Infrared sensors behind the front bumper of a floor robot need a window that keeps dust out, hides them and takes knocks at 0.36 m/s; 200,000 are needed a year. Measured from the floor under the robot's middle, the bumper's skin is 170 mm ahead at the nose, bends on a 320 mm radius in front and 100 mm at the corners, and leans back 2° above 40 mm; a band of it up to 13 mm high may be let in by up to 2 mm. Behind it, centred 57 mm up, are three groups of openings 6.6 mm high at 0 and 66 mm to either side, and one 7 mm high in the right corner, which runs fore and aft: it meets the skin between 106 and 123 mm ahead, but 1.8 mm under the skin it already begins at 102.5 mm.

One continuous band covers all four sensors and needs no joints. It is injection moulded in polycarbonate, which takes knocks, in a near-black grade that passes infrared.

The band is 1.7 mm thick and lies 0.1 mm under the bumper's skin, so its edges do not catch. At the nose it is 11 mm high, which leaves about 2 mm above and below the 6.6 mm openings for adhesive.

The mould opens fore and aft. The upper and lower edges therefore have 0.6° of draft, and the band narrows to 9.5 mm at its ends. At the corner opening it still overlaps by more than 1 mm.

Both ends stop 100 mm ahead of the middle, which leaves 2.5 mm for adhesive behind the corner opening. There the skin still slopes 23° to the mould's travel, so nothing is undercut.

The part in CadQuery (millimetres):

```python
"""Bumper pane."""

import math
import cadquery as cq

RIB_DRAFT = 0.6
WIDTH, FLANK_R, CORNER_R = 340, 320, 100
SEAM = 40
TOP = 89
SKIN_DRAFT = 2
PANE_END, PANE_Z, PANE_HEIGHT, PANE_DEPTH = -100, 57, 11, 1.8


def polar(radius, angle, centre=(0, 0)):
    return centre[0] + radius * math.cos(math.radians(angle)), centre[1] + radius * math.sin(math.radians(angle))


def bearing_of(start, end):
    return math.degrees(math.atan2(end[1] - start[1], end[0] - start[0]))


def turned(point, angle, centre=(0, 0)):
    """A point, given about a centre, after a turn by the angle."""
    return polar(math.hypot(*point), bearing_of((0, 0), point) + angle, centre)


def plan(inset=0):
    """The body from above: four flanks and four corners, all arcs."""
    back = FLANK_R - WIDTH / 2
    corner = (math.sqrt(2 * (FLANK_R - CORNER_R) ** 2 - back**2) - back) / 2
    blend = polar(FLANK_R - inset, bearing_of((-back, 0), (corner, corner)), (-back, 0))
    flank = [(WIDTH / 2 - inset, 0), blend]
    bend = [polar(CORNER_R - inset, 45, (corner, corner)), blend[::-1]]
    sketch = cq.Workplane("XY", origin=(0, 0, SEAM)).moveTo(blend[0], -blend[1])
    for quarter in range(4):
        for arc in (flank, bend):
            sketch = sketch.threePointArc(*[turned(point, 90 * quarter) for point in arc])
    return sketch.close()


def bumper_body(depth):
    """The solid of which the bumper is the front, at this depth under its skin."""
    return plan(depth).extrude(TOP - SEAM, taper=SKIN_DRAFT)


outer = 0.1
inner = PANE_DEPTH

front = -WIDTH / 2 - 1
half = PANE_HEIGHT / 2
end_half = half - (PANE_END - front) * math.tan(math.radians(RIB_DRAFT))

band = (
    cq.Workplane("YZ")
    .polyline(
        [
            (front, PANE_Z - half),
            (PANE_END, PANE_Z - end_half),
            (PANE_END, PANE_Z + end_half),
            (front, PANE_Z + half),
        ]
    )
    .close()
    .extrude((WIDTH + 10) / 2, both=True)
    .intersect(bumper_body(outer))
    .cut(bumper_body(inner))
)

result = band
```
